- Guides a wire cap onto eight terminals, holds a board down and latches the jack into a panel. x, y from the cable axis, z from the face.
- Terminals: 2.3 (y) × 0.4, x ±5.4, y ±2.1 and ±4.8, tops z 22.8; tines need backing.
- Board: top z 12.8.
- Body: room y ±6.5, slots x ±2.4, z 12.8 to 13.7; rear crest x ±4.4, z 15.6.
- Cover pivots: Ø1.7, x ±7.5, z 15; keep them from sliding inward.
- Covers: inside x ±9, y ±7.35; one is open below z 19.4 for |y| < 5.4.
- Cap: 8.4 high, shut back z 26.9; must not seat reversed.
- Panel: 1.6 thick, in a gap from z 8.2 to 10, edge x -11.2. Release by finger, under 30 N; 34 N pull.
- Body horn: 3 wide, to x -11.5, rear face z 13.1; nose at x -8; earthing finger 3 wide in front of it.
- V-0, 60 °C; 500,000 a year.

It must insulate, guide and spring, so it is moulded in PC V0, with the latch in one piece to save a part.

- Four posts up to z 25.2 guide the cap. Their legs reach down to 0.01 from the pivots and shut them in.
- Slots in the 1.2 deck leave 0.01 beside the terminals, so the deck backs the tines. Funnels below lead the blades in.
- Skirts hold the board. Their barbs catch about 0.36 of the body's wall, with 0.2 of room for the board's thickness.
- The latch is an arch with a forked leg 1.15 thick and barbs of 1.0. Snapping in, it bends 1.25: 2300 × 1.15 × 1.25 / (2 × 9.6 × 6.5) = 26 MPa.
- The fork's crotch at z 13.3 meets the horn after 0.2, so a pull doesn't straighten the arch.
- Ridges behind the panel take a fingertip. Buffers limit sideways play.
- A key on one side, up to z 25, blocks a reversed cap.

The model, in FreeCAD:

```python
"""IDC housing."""

import FreeCAD as App
import Part
from FreeCAD import Vector
from math import radians, sin, tan

SIDES = (1, -1)
MOULD_DRAFT = 0.6
MOULD_SLOPE = tan(radians(MOULD_DRAFT))
PLAY = 0.1
FIT = 0.05
NOSE_X = 8
PANEL_FRONT, PANEL_BACK = 8.2, 10
RIM_Z, CREST_X, CREST_Z = 14, 4.4, 15.6
ROOM_X = 6.7
PIVOT_X = 7.5
PIVOT_D = 1.7
BOARD_Z = 11.2
BOARD_T = 1.6
BOARD_TOP = BOARD_Z + BOARD_T
IDC_X, IDC_T, IDC_TOP = 5.4, 0.4, 22.8
IDC_W = 2.3
WIRE_Y = (-4.8, -2.1, 2.1, 4.8)
IDC_AT = [(s * IDC_X, y) for s in SIDES for y in WIRE_Y]
HOUSING_X, HOUSING_Y, DECK_Z, CHANNEL_X = 7.55, 7.18, (18, 19.2), 2.2
GUIDE_X, GUIDE_Y, GUIDE_TOP, GUIDE_R = 3.55, 5.98, 25.2, 0.6
SKIRT_Y, BARB_X, BARB_Y, BARB_Z = (5.35, 6.42), 2, 6.92, (13.3, 13.5)  # skirts that hold the board down and snap into the slots
FUNNEL_X, TINE_PLAY = 0.55, 0.01  # leads a blade into its slot in the deck, whose ends back the tines
FENCE_X, FENCE_SLOT, FENCE_FLOOR = 6.2, 1.6, 20.1  # slotted walls beside the forks
KEY_Y, KEY_TOP = 1.2, 25  # a key that holds a reversed cap clear of the forks
LATCH_Y, LATCH_ROOT, FORK_Y, FORK_Z = 5, (17.25, 18.4), 1.75, 13.3
LEG_X, LATCH_CREST_X = -11.45, -12.45
RIDGE = [(LEG_X, 11.8), (LATCH_CREST_X, 11.8), (LATCH_CREST_X, 11.4), (LEG_X, PANEL_BACK)]  # behind the panel, a fingertip presses it to free the latch
LATCH_OUTSIDE = [(-11.6, LATCH_ROOT[1], 3.3), *RIDGE, (LEG_X, PANEL_FRONT)]
LATCH_BARB = [(LATCH_CREST_X, PANEL_FRONT), (LATCH_CREST_X, 7.85), (-10.4, 5.2), (-10, 5.2)]  # its ramp starts inside the cut-out as the jack is rocked in
LATCH_INSIDE = [(-10.3, PANEL_FRONT), (-10.4, LATCH_ROOT[0], 2.2)]
BUFFER_Y, BUFFER = 3, [(-10.8, 7.4), (-9.35, 8.6), (-9.35, 9.3), (-10.8, 10.5)]  # it meets the nose before the jack can slide off its hook
CAP_X = 8.8


def pad(xs, ys, z0, z1, taper=0):
    """A rectangle at z0, extruded to z1."""
    (x0, x1), (y0, y1) = sorted(xs), sorted(ys)
    inset = abs(z1 - z0) * tan(radians(taper))
    (low, a), (high, b) = sorted([(z0, 0), (z1, inset)])
    # a wedge rises along its own y
    wedge = Part.makeWedge(x0 + a, low, a - y1, b - y1, x0 + b,
                           x1 - a, high, -y0 - a, -y0 - b, x1 - b)
    return wedge.rotated(Vector(0, 0, 0), Vector(1, 0, 0), 90)


def outline(points, y):
    """A wire at y through (x, z) corners; a third number rounds that corner, though not the last."""
    corners = [Vector(p[0], y, p[1]) for p in points]
    edges = []
    here = corners[-1]
    for i, corner in enumerate(corners):
        if len(points[i]) > 2:
            radius = points[i][2]
            back = (corners[i - 1] - corner).normalize()
            ahead = (corners[(i + 1) % len(corners)] - corner).normalize()
            half = back.getAngle(ahead) / 2
            start = corner + back * (radius / tan(half))
            end = corner + ahead * (radius / tan(half))
            middle = corner + (back + ahead).normalize() * (radius / sin(half) - radius)
            edges.append(Part.LineSegment(here, start).toShape())
            edges.append(Part.Arc(start, middle, end).toShape())
            here = end
        else:
            edges.append(Part.LineSegment(here, corner).toShape())
            here = corner
    return Part.Wire(edges)


def profile(points, y0, y1):
    """An outline in x and z, extruded from y0 to y1."""
    return Part.Face(outline(points, y0)).extrude(Vector(0, y1 - y0, 0))


def section(points, reach):
    """An outline in y and z, extruded by reach to either side."""
    corners = [Vector(-reach, y, z) for y, z in points]
    return Part.Face(Part.makePolygon(corners + corners[:1])).extrude(Vector(2 * reach, 0, 0))


def both(size):
    return -size, size


def flipped(points):
    return [(-x, *rest) for x, *rest in points]


def mirrored(shape):
    return shape.mirror(Vector(0, 0, 0), Vector(0, 1, 0))


def latch_fork():
    """The way through the latch for the earth finger and the horn."""
    return pad((-2 * NOSE_X, -NOSE_X), both(FORK_Y), FORK_Z, 0, -MOULD_DRAFT)


(under_z, deck_z), foot_z, seat_x = DECK_Z, RIM_Z + PLAY, PIVOT_X - PIVOT_D / 2 - FIT / 2


def lean(z):
    return (GUIDE_TOP - z) * MOULD_SLOPE


wall = [(CHANNEL_X, CREST_Z + FIT), (CREST_X + PLAY, CREST_Z + FIT), (CREST_X + PLAY + FIT, foot_z), (seat_x, foot_z),
        (seat_x + FIT, under_z), (HOUSING_X, under_z), (HOUSING_X - lean(under_z), GUIDE_TOP, GUIDE_R),
        (GUIDE_X + lean(deck_z), GUIDE_TOP, GUIDE_R), (GUIDE_X, deck_z), (CHANNEL_X + FIT, deck_z)]
wall_section = [(HOUSING_Y, foot_z), (HOUSING_Y - lean(foot_z), GUIDE_TOP), (GUIDE_Y + lean(deck_z), GUIDE_TOP), (GUIDE_Y, deck_z), (GUIDE_Y + FIT, foot_z)]
skirt_section = [(y, BOARD_TOP) for y in SKIRT_Y] + [(y - lean(BOARD_TOP) + lean(deck_z), deck_z) for y in SKIRT_Y[::-1]]
barb = [(SKIRT_Y[1], BOARD_TOP), *[(BARB_Y, z) for z in BARB_Z], (SKIRT_Y[0], BARB_Z[1])]
funnel = [(FUNNEL_X, under_z), (IDC_T / 2 + PLAY, deck_z)]
latch = [(-FENCE_X, LATCH_ROOT[1]), *LATCH_OUTSIDE, *LATCH_BARB, *LATCH_INSIDE, (-FENCE_X, LATCH_ROOT[0])]

# a post for the cap above, a leg that shuts a pivot seat below
guide = profile(wall, 0, HOUSING_Y).common(section(wall_section, HOUSING_X))

skirt = (
    section(skirt_section, CREST_X)
    .common(pad(both(CREST_X), both(HOUSING_Y), deck_z, BOARD_TOP, MOULD_DRAFT))
    .fuse(section(barb, BARB_X))
)

# the latch is drafted from its middle to both sides
latch_middle = outline(latch, 0)
latch_side = latch_middle.makeOffset2D(-LATCH_Y * MOULD_SLOPE, join=2).Wires[0].translated(Vector(0, LATCH_Y, 0))
latch_half = Part.makeLoft([latch_middle, latch_side], True, True)

housing = (
    latch_half.fuse(mirrored(latch_half))
    .fuse(profile(BUFFER, *both(BUFFER_Y)))
    .cut(latch_fork())
    .cut(pad((-ROOM_X, 0), both(HOUSING_Y), deck_z, 0, -MOULD_DRAFT))
    .fuse(pad(both(HOUSING_X), both(GUIDE_Y + PLAY), *DECK_Z, MOULD_DRAFT))
)
for angle in (0, 180):
    for part in (guide, mirrored(guide), skirt):
        housing = housing.fuse(part.rotated(Vector(0, 0, 0), Vector(0, 0, 1), angle))
for s in SIDES:
    housing = housing.fuse(pad((s * FENCE_X, s * (HOUSING_X - PLAY)), both(GUIDE_Y + 2 * PLAY), deck_z, IDC_TOP, MOULD_DRAFT))
housing = housing.fuse(pad((-FENCE_X - FIT, PLAY + FIT - HOUSING_X), both(KEY_Y), IDC_TOP, KEY_TOP, MOULD_DRAFT))
for x, y in IDC_AT:
    housing = housing.cut(profile([(x + u, z) for u, z in funnel + flipped(funnel[::-1])], *[y + v for v in both(IDC_W / 2 + TINE_PLAY)]))
for y in WIRE_Y:
    housing = housing.cut(pad(both(CAP_X), (y - FENCE_SLOT / 2, y + FENCE_SLOT / 2), IDC_TOP, FENCE_FLOOR, 2 * MOULD_DRAFT))
housing = housing.cut(pad((0, CAP_X), both(WIRE_Y[2]), deck_z, IDC_TOP))  # way for the cap's web

result = housing.removeSplitter()
Part.show(result)
```
